In a hollow robot joint, this part passes the gear's torque to the next link. Heights are in mm above the link's end face, positive into the link.
- Gear side: a steel ring, bore 64.5, outside 85, its face at −4. Twelve M4 × 35 screws on a 77 circle pass through it into a bearing behind. Inside the ring, the gear's other parts reach up to −6 and do not turn with it.
- The fixed housing ends at −3 and is 116 outside in one joint, 124 in the other.
- Link side: a socket of 98.04 bore, 13.5 deep. Ten radial M4 screws and one 6 mm radial pin come through its wall at +6.5. In one joint a cable socket with its nut, 29 across, stands in the middle and reaches down to +8.
- A cable tube, 20 outside, runs through the middle up to +6.5. It must turn with this part and be removable.
- Peak torque is 217 N m, with a tilting moment of the same size.
- Links are made separately and must interchange.
- 200 a year.

Two screw patterns cross in a small disc: twelve screws run along the axis and ten come in from the side. I set them 15° apart, so that each radial thread ends between two axial screws. The radial threads hold the whole link. Each radial screw bears 217 / (10 × 0.049) = 0.44 kN from torque alone, so I choose 7075-T6.

It is turned, then counterbored and slotted on a mill. A low pilot of 64.46 centres it in the gear's ring, and a spigot of 97.96, 13 long, centres the link.

The pin lies in a slot that is open at the spigot's end and 6.03 wide. The link can be pushed on with its pin in place, and the two parts need not be drilled together. Opposite the slot, an M3 set screw deep in a radial hole grips the cable tube. The rim, 116 across, ends 0.5 short of the housing.

CAD program (build123d, mm):

```python
"""Output flange L. z = 0 lies at the end of the fixed housing, 3 below the link's end face; z points into the link."""

import math
from types import SimpleNamespace as Sizes
from build123d import *

def both(size, middle=0):
    return (middle - size, middle + size)


PITCH = {2.5: 0.45, 3: 0.5, 4: 0.7, 5: 0.8, 6: 1, 8: 1.25, 10: 1.5, 20: 1.5, 22: 1.5, 118: 1}
CLEARANCE = {2.5: 2.9, 3: 3.4, 4: 4.5, 5: 5.5, 6: 6.6, 8: 9, 10: 11}
COUNTERBORE = {3: 6.5, 4: 7.5, 5: 9.5, 6: 10.5, 8: 14}
H7 = 0.01  # a reamed or bored seat lies this much over its nominal size
LEAD = -0.5  # lead-in chamfer; in an outline a third number is a radius, or a chamfer if negative
LARGE = Sizes(
    tag="L", ratio=121, screw=4, small_screw=3,
    barrel_d=124, barrel_len=112, cavity_d=116, ring_z=-52, neck_z=-56, neck_d=100, neck_bore=91, cap_h=14, cap_bore=106,
    gear_d=110, fixed_pcd=102, fixed_count=12, gear_screw_len=35, spline_d=85, flex_d=63.5, out_pcd=77, out_count=12,
    race_d=86, race_bore=68, seal_d=92, seal_z=(-7, -3), seal_flange_z=-9,
    spline_z=-11, race_z=(-28, -12), hat_z=-31, seat_z=-36, pilot_d=92,
    rim_d=116, face_z=3, spigot_d=98, spigot_z=16, radial_z=9.5, pin=6, pin_depth=10, dish_d=60,
    shaft_d=25, shaft_bore=21, collar_d=42, generator_pcd=35, tube=(20, 17), bearing=(25, 37, 7), inner_ring=28.8, bearing_name="6805",
    wall_z=-34, stator=(76, 46), stator_z=(-71, -35), cup_d=88, cup_z=-73.5, plate_z=-79, post_pcd=82, post_count=4,
    generator_z=(-13, -3), boss_z=-25, rotor_z=-67.5, post_z=-79, bus_z=-70,
    brake_d=60, brake_pcd=52, brake_z=-93, brake_len=20, encoder_d=44, encoder_z=-106, board_z=-109, board_d=90, lead_r=33.5, lead_d=6,
    tube_bearing_d=27, tube_bearing_name="6704", notch=(6, 18), bus_d=7, bus_y=-3, plug_r=24, plug_x=(-31, 17), plug_y=3, pegs=both(6.85),
    magnet_d=35, hub_screw=8, contacts=5)
HEAVY = Sizes(**vars(LARGE) | dict(
    ratio=-120, fixed_pcd=100, gear_screw_len=65, spline_d=90, flex_d=81.3, out_pcd=40, out_count=8,
    race_d=105, race_bore=100, race_z=(-14, -6), seal_d=111, seal_z=(-5.5, -1.5), spline_z=-26, hat_z=-40, seat_z=-49, pilot_d=91, dish_d=28,
    wall_z=-42.5, stator=(90, 60), stator_z=(-75.5, -43.5), cup_d=109, cup_z=-78,
    generator_z=(-26.5, -16.5), boss_z=-33.5, rotor_z=-71.5, post_z=-83, bus_z=-92))
J2_TRACK_D = 104
CUP_SCREW = 8
CUP_BOSS = (54, 26)
CUP_BOSS_Z = (-2, 2)
CUP_SUNK = 1.5
CUP_ROOM = 85
RACE_CLAMP_PCD = 94
RACE_CLAMP_PILOT = 1.5
RACE_CLAMP_GAP = 0.3
FLANGE_SKIRT_Z = HEAVY.race_z[0] + RACE_CLAMP_PILOT + RACE_CLAMP_GAP
GEAR_FIT = 0.02
TUBE_SCREW = 8
TUBE_SCREW_WAY = 4.2
PIN_ANGLE, PIN_PLAY = 90, 0.03
FLIP = Rot(180, 0, 0)


def sin(degrees):
    return math.sin(math.radians(degrees))


def tan(degrees):
    return math.tan(math.radians(degrees))


def outline(corners):
    """A face through corners (x, y), (x, y, radius) or (x, y, -chamfer)."""
    points, edges, ends = [Vector(*c[:2]) for c in corners], [], []
    for k, corner in enumerate(corners):
        at, size = points[k], corner[2] if len(corner) > 2 else 0
        back, on = (points[k - 1] - at).normalized(), (points[(k + 1) % len(points)] - at).normalized()
        half = back.get_angle(on) / 2
        reach = size / tan(half) if size > 0 else -size
        start, end = at + back * reach, at + on * reach
        if size > 0:
            edges.append(Edge.make_three_point_arc(start, at + (back + on).normalized() * (size / sin(half) - size), end))
        elif size < 0:
            edges.append(Edge.make_line(start, end))
        ends.append((start, end))
    edges += [Edge.make_line(a[1], b[0]) for a, b in zip(ends, ends[1:] + ends[:1]) if (a[1] - b[0]).length > 1e-6]
    face = Face(Wire(edges))
    return face if face.normal_at().Z > 0 else Face(Wire(edges[::-1])) if Face(Wire(edges[::-1])).normal_at().Z > 0 else -face


def spun(corners):
    """The solid that an outline (radius, z) sweeps round the z axis."""
    return Solid.revolve(Plane.XZ * outline(corners), 360, Axis.Z)


def ring(bore, outside, z0, z1):
    return spun([(bore / 2, z0), (outside / 2, z0), (outside / 2, z1), (bore / 2, z1)])


def hole(d, depth):
    add(ring(0, d, -depth, 0.1), mode=Mode.SUBTRACT)


def clear(thread, depth):
    hole(CLEARANCE[thread], depth)


def tapped(thread, depth, through=False, pitches=3):
    """A blind one is drilled so many pitches deeper than its thread."""
    hole(thread, depth)
    if not through:
        hole(thread - PITCH[thread], depth + pitches * PITCH[thread])


def counterbored(thread, sunk, depth):
    hole(COUNTERBORE[thread], sunk)
    clear(thread, depth)


def circle_of(pcd, count, z, start=0):
    """Places on a bolt circle, each with its z axis along the circle's."""
    return [Rot(0, 0, start + 360 * k / count) * Pos(pcd / 2, 0, z) for k in range(count)]


def radially(d, count, z, start=0):
    """Places round a cylinder, each with its z axis pointing outward."""
    return [at * Rot(0, 90, 0) for at in circle_of(d, count, z, start)]


def flipped(places):
    return [at * FLIP for at in places]


def output_screws(j, z):
    return circle_of(j.out_pcd, j.out_count, z, 180 / j.out_count)


def link_screws(j, d):
    """Through a link's socket, of outside d, into an output flange; z = 0 at the socket's face. None stands on the y axis, where a neck or barrel may lie.
    The ten carry the link: at peak torque and as much tilting moment each has 1 kN, or 115 MPa, of shear in the large joints, and 100 MPa in the small."""
    return [at for at in radially(d, 12, j.radial_z - j.face_z) if abs(at.position.X) > 1]


def pin_slot(j, turn=0):
    half, r = (j.pin + PIN_PLAY) / 2, j.spigot_d / 2
    inner = r - j.pin_depth - half
    return Rot(0, 0, PIN_ANGLE + turn) * outline([(inner, -half, half), (r + j.pin, -half), (r + j.pin, half), (inner, half, half)])


def slot_depth(j):
    return j.spigot_z - j.radial_z + j.pin / 2 + 1


def dish_z(j):
    return j.face_z + 6.5


def tube_screw(j, d):
    """In an output flange, opposite the pin."""
    return radially(d, 1, j.face_z + 3, PIN_ANGLE + 180)[0]


def tube_screw_sunk(j):
    """How deep in the flange its thread begins."""
    return (j.spigot_d - j.tube[0]) / 2 - TUBE_SCREW - 2


def output_head_z(j):
    return j.spigot_z - j.screw - (1.5 if j is LARGE else 1)


def race_clamp_screws(z):
    return flipped(circle_of(RACE_CLAMP_PCD, 12, z))


def flange_back(j):
    """An output flange's outline, from its bore to the link's face. It lies on the gear's steel ring; the HEAVY one, for another joint, takes a cup-shaped gear, and its skirt carries the bearing."""
    tube = j.tube[0] / 2 + 0.02
    if j is HEAVY:
        recess, room, seat, track, face = (CUP_BOSS[0] + GEAR_FIT) / 2, CUP_ROOM / 2, (j.race_bore - H7) / 2, J2_TRACK_D / 2, CUP_BOSS_Z[1]
        return [(tube, face, LEAD), (recess, face), (recess, face - CUP_SUNK, -0.3), (room, face - CUP_SUNK, 1), (room, FLANGE_SKIRT_Z, LEAD),
                (seat, FLANGE_SKIRT_Z, LEAD), (seat, j.race_z[1]), (track, j.race_z[1]), (track, j.face_z, LEAD)]
    pilot, boss, rim = j.flex_d / 2 + 0.48, j.spline_d / 2 - 0.5, j.rim_d / 2
    return [(tube, -2.5, LEAD), (pilot, -2.5, LEAD), (pilot, -1), (boss, -1), (boss, 0.5), (rim, 0.5, LEAD), (rim, j.face_z, LEAD)]


j = LARGE

tube, bore = (d / 2 for d in j.tube)
spigot, top, dish, way_in = j.spigot_d / 2 - 0.02, j.spigot_z, j.dish_d / 2, tube_screw_sunk(j)
with BuildPart() as flange:
    add(spun([*flange_back(j), (spigot, j.face_z), (spigot, top, LEAD), (dish, top, LEAD), (dish, dish_z(j)), (tube + 0.02, dish_z(j), -0.3)]))
    if j is HEAVY:
        with Locations(*output_screws(j, top)):
            tapped(CUP_SCREW, top - CUP_BOSS_Z[1], through=True)
        with Locations(*race_clamp_screws(FLANGE_SKIRT_Z)):
            tapped(3, 7)
    else:
        with Locations(*output_screws(j, top)):
            counterbored(j.screw, top - output_head_z(j), top + 1)
    with Locations(*[Pos(0, 0, j.face_z) * at for at in link_screws(j, 2 * spigot)]):
        tapped(j.screw, 3 * j.screw + 1)
    with Locations(tube_screw(j, 2 * spigot)):
        add(spun([(0, 0.1), (TUBE_SCREW_WAY / 2, 0.1), (TUBE_SCREW_WAY / 2, -way_in), (0, -way_in - 0.3 * TUBE_SCREW_WAY)]), mode=Mode.SUBTRACT)
        tapped(3, spigot - bore, through=True)
    with BuildSketch(Plane.XY.offset(top)):
        add(pin_slot(j))
    extrude(amount=-slot_depth(j), mode=Mode.SUBTRACT)

result = flange.part
```
